Needed: 3,000 a year of the outermost of three nested gears in a robot's elbow. It turns a long tube that rolls the wrist, and it also houses the next gear's bearings.

Distances run forward from the rear face of its teeth.
- Pinion: module 2, 28 teeth, 84 mm centres, from −1 to 17.
- Outside: ball bearings 70 × 90 × 10 at 21 and 65 × 85 × 10 at 65, with outer rings that slide in the forearm; a 65 mm shaft seal at 77 to 85.
- Inside: bearing outer rings of 58 mm at 0 to 7 and 52 mm at 68 to 75; a 47 mm seal at 78 to 82; beyond it a 42 mm tube turns independently.
- Driven tube: internal spline, module 1, 54 teeth, pressure angle 20°, from 88 to 133.
- A set screw in the inner tube, at 94, must be reachable before the driven tube goes on.
- Torque 41 N m peak; grease on the toothed side only.

One hollow piece carries teeth, bearings and spline, so they share one axis. It is turned from 16MnCr5. The teeth are hobbed, the spline is shaped, and the bearing seats are ground after case-hardening.

The 84 mm centres and the 28-tooth pinion give 56 teeth, 16 mm wide. Outside, the diameter falls from 70.01 to 65.01 mm, so the larger bearing slides freely over the smaller seat before it is pressed home. The inner rings turn with the gear and are pressed. The rings inside it get 0.02 mm of play, so the nested stack can settle lengthwise.

The spline is 30 mm long and stays soft, because hardening would distort it after cutting. A 51 mm relief, 12 mm long, lets the shaping cutter run out; a common 50 mm hob would need 17 mm to clear the 65 mm seat behind it. With the 44 mm bore the relief is the thinnest wall, 3.5 mm, and 41 N m gives only about 3.5 MPa of shear there. The 6 mm hole to the inner tube's set screw goes through this relief. The bore clears the 42 mm tube by 1 mm all round.

The model, in FreeCAD:

```python
"""J4 centre gear. Its axis is z, which points forward; the rear face of its teeth, the brief's zero, is at z = 208."""

import math
import FreeCAD as App
import Part
from FreeCAD import Vector


def polar(r, angle, z=0):
    return Vector(r * math.cos(math.radians(angle)), r * math.sin(math.radians(angle)), z)


def spaced(count, first=0):
    return tuple(first + 360 * k / count for k in range(count))


def stepped(start, *steps):
    """A profile from its first level and (diameter, end level) of each step."""
    levels = [start, *(end for _, end in steps)]
    return [(d, z) for (d, end), begin in zip(steps, levels) for z in (begin, end)]


LEAD_IN = 0.5
RING_SLIDE = 0.02
DEDENDUM = 1.25
PRESSURE_ANGLE, BACKLASH, SPLINE_PLAY = 20, 0.02, 0.04  # of the module, off each tooth of a pair; no spline is hardened after it is cut
B6808_OUTSIDE = 52
B6809_OUTSIDE = 58
CENTRE_TEETH = 56
SPLINE_TEETH = 54
WRIST_MODULE = 2
STUB_END, SPLINE_START, SPLINE_END = 296, 308, 338
OUTSIDE = stepped(208, (116, 224), (76, 229), (70.01, 240), (69.5, 273), (65.01, STUB_END), (51, SPLINE_START), (56, SPLINE_END))
INSIDE = stepped(208, (B6809_OUTSIDE + RING_SLIDE, 217), (54, 274), (B6808_OUTSIDE + RING_SLIDE, 283), (47, 290), (44, SPLINE_END))


def chamfered(profile, size=LEAD_IN):
    """A closed profile, outside rising first, with its square outer corners broken."""
    points = [Vector(d / 2, z, 0) for d, z in profile]
    out = []
    for before, p, after in zip([points[-1], *points], points, [*points[1:], points[0]]):
        a, b = p - before, after - p
        if a.cross(b).z > 0 and abs(a.dot(b)) < 1e-9 and min(a.Length, b.Length) > 2 * size:
            out += [p - a * (size / a.Length), p + b * (size / b.Length)]
        else:
            out.append(p)
    return out


def revolved(profile):
    points = [Vector(p.x, 0, p.y) for p in profile]
    face = Part.Face(Part.makePolygon([*points, points[0]]))
    return face.revolve(Vector(0, 0, 0), Vector(0, 0, 1), 360)


def half_tooth(module, count, r, thinner):
    """Half the angle, in degrees, of an involute tooth at radius r."""
    angle, pitch = math.radians(PRESSURE_ANGLE), module * count / 2
    roll = math.acos(min(pitch * math.cos(angle) / r, 1))
    return math.degrees((math.pi / 2 - thinner) * module / (2 * pitch) + math.tan(angle) - angle - math.tan(roll) + roll)


def gear_outline(module, count, z, thinner, addendum=1.05):
    """Involute teeth, one of them on +x."""
    pitch = module * count / 2
    root, tip = pitch - DEDENDUM * module, pitch + addendum * module

    def flank(r, a, s):
        return polar(r, a + s * half_tooth(module, count, r, thinner), z)

    edges = []
    for a in spaced(count):
        edges += [
            Part.Arc(flank(root, a, -1), flank(pitch, a, -1), flank(tip, a, -1)).toShape(),
            Part.LineSegment(flank(tip, a, -1), flank(tip, a, 1)).toShape(),
            Part.Arc(flank(tip, a, 1), flank(pitch, a, 1), flank(root, a, 1)).toShape(),
            Part.LineSegment(flank(root, a, 1), flank(root, a + 360 / count, -1)).toShape(),
        ]
    return Part.Wire(edges)


def hob(module, count, start, end, thinner):
    """The gaps between the teeth, as a solid to cut away."""
    rim = Part.Wire(Part.makeCircle(module * (count / 2 + 2), Vector(0, 0, start)))
    gaps = Part.makeFace([rim, gear_outline(module, count, start, thinner)], "Part::FaceMakerBullseye")
    return gaps.extrude(Vector(0, 0, end - start))


gear = revolved(chamfered([*OUTSIDE, *reversed(INSIDE)]))
# the seam of the turned faces lies in a gap of both rows of teeth
gear.rotate(Vector(0, 0, 0), Vector(0, 0, 1), 360 / (CENTRE_TEETH + SPLINE_TEETH))

gear = gear.cut(hob(WRIST_MODULE, CENTRE_TEETH, 208, 224, BACKLASH))
gear = gear.cut(hob(1, SPLINE_TEETH, SPLINE_START, SPLINE_END, SPLINE_PLAY))  # packed with moly paste

# to the set screw of the tube inside
key_hole = Part.makeCylinder(6 / 2, 6, Vector(-20, 0, STUB_END + 6.3), Vector(-1, 0, 0))

result = gear.cut(key_hole)
Part.show(result)
```
